Design the end closure of a slag bin that stands on the floor under a conveyor's mouth and is pulled out endways to be emptied. The bin's body is a folded pan of 4 mm sheet, 1,240 long, 190 high, 380 wide at its floor and 460 at its rim, and on its way out the bin passes a gate 560 wide and 220 high, whose middle lies 10 mm to one side of the bin's. It is emptied at 120 kg, which takes a pull of about 590 N on concrete; the slag is hot and sharp, and 80 ends are made a year.

Each end is a flat plate of 4 mm S235, the same as the pan, laser cut and painted. At 470 x 200 mm it stands 5 mm past the pan's rim on each side and 10 mm above it, which leaves an edge for the fillet weld. In the gate that leaves 35 mm at one side, 55 mm at the other and 20 mm above.

The grip is a slot of 120 x 30 mm cut through the plate, so there is no handle to weld on or knock off in the gate. It sits near the top, with a 25 mm strip above it. A hook that pulls 590 N at the strip's middle bends it with FL/8 = 8.9 N m. On a section 25 wide and 4 thick that is about 130 MPa. This counts the strip's ends as rigid, but the plate they run into is just as thin and gives. With ends free to turn it would be FL/4 = 17.7 N m and about 265 MPa, past the 235 MPa at which S235 yields, so the true stress lies between the two. The strip folds only at 23.5 N m, so it holds at 120 kg, though it may take a slight set. A bin a third heavier could fold it, so the 120 kg limit matters.

The part in OpenSCAD (millimetres):

```openscad
// Bin end.

$fn = 96;

BIN_HALF = 620;
BIN_L = 460;
BIN_H = 190;
eps = 0.01;

module block(x0, x1, y0, y1, z0, z1) {
    translate([x0, y0, z0])
        cube([x1 - x0, y1 - y0, z1 - z0]);
}

difference() {
    block(BIN_HALF, BIN_HALF + 4, -BIN_L / 2 - 5, BIN_L / 2 + 5, 0, BIN_H + 10);
    block(BIN_HALF - eps, BIN_HALF + 4 + eps, -60, 60, BIN_H - 45, BIN_H - 15);
}
```
